Along the top of each side wall of a welded sheet-metal cabinet, a rail has to join the wall to the roof and tie together the heads of two shelf uprights. The wall's upper edge is a plain cut edge, and the roof's lip lies level with it, reaching 17 mm inward from the wall's inner face; the uprights are 21 mm deep, end 40 mm below that edge, and stand 85 and 535 mm from the cabinet's rear face. The wall's own folded lips take up the first and last 20 mm of its 650 mm depth, a 250 N push at the top of the cabinet is shared by two rails, and 600 are needed a year.

A cut edge of thin sheet offers the roof nothing to be welded to. This rail provides the landing: a channel folded from laser-cut 1 mm DC01, with its open side to the wall.

Its upper flange lies level with the wall's edge and is 21 mm deep, so the roof's lip laps it by the full 17 mm. The web is 40 mm high, which brings the lower flange down onto the uprights' heads. At 21 mm from the wall it is also flush with their faces.

Welded to the wall, the channel becomes a closed box that stiffens the upper edge. Its share of the push is only 250 / 2 = 125 N, so the sheet needn't be thicker. The length of 606 mm leaves 2 mm to the wall's lip at each end. Since the section is symmetrical, the same rail turned round serves the opposite wall.

The part in build123d (millimetres):

```python
"""Side rail. The origin lies on the web's outer face, 325 mm from the cabinet's rear face and 20 mm below the wall's upper edge; the open side faces +x."""

from build123d import *

T = 1
BEND_R = 0.8
DEPTH = 650
LIP = 20
UPRIGHT_D = 21
SIDE_RAIL_H = 40


def section(*points, t=T, bend=BEND_R):
    """Folded sheet seen end-on. The points follow one face, and the metal lies to their left."""
    points = [Vector(p) for p in points]
    left = [Vector(0, 0, 1).cross(b - a).normalized() for a, b in zip(points, points[1:])]
    middle = [p + (a + b) / (1 + a.dot(b)) * t / 2 for p, a, b in zip(points, left[:1] + left, left + left[-1:])]
    with BuildSketch() as profile:
        with BuildLine():
            FilletPolyline(*middle, radius=(bend + 0.5) * t)
        trace(line_width=t)
    return profile.sketch


def channel(w, h, lip=0, t=T):
    """A U, or with lips a C, standing on its back."""
    points = [(-w / 2, h), (-w / 2, 0), (w / 2, 0), (w / 2, h)]
    return section((lip - w / 2, h), *points, (w / 2 - lip, h), t=t) if lip else section(*points, t=t)


with BuildPart() as part:
    with BuildSketch(Plane.XZ):
        add(channel(SIDE_RAIL_H, UPRIGHT_D), rotation=-90)
    extrude(amount=DEPTH / 2 - LIP - 2, both=True)

result = part.part
```
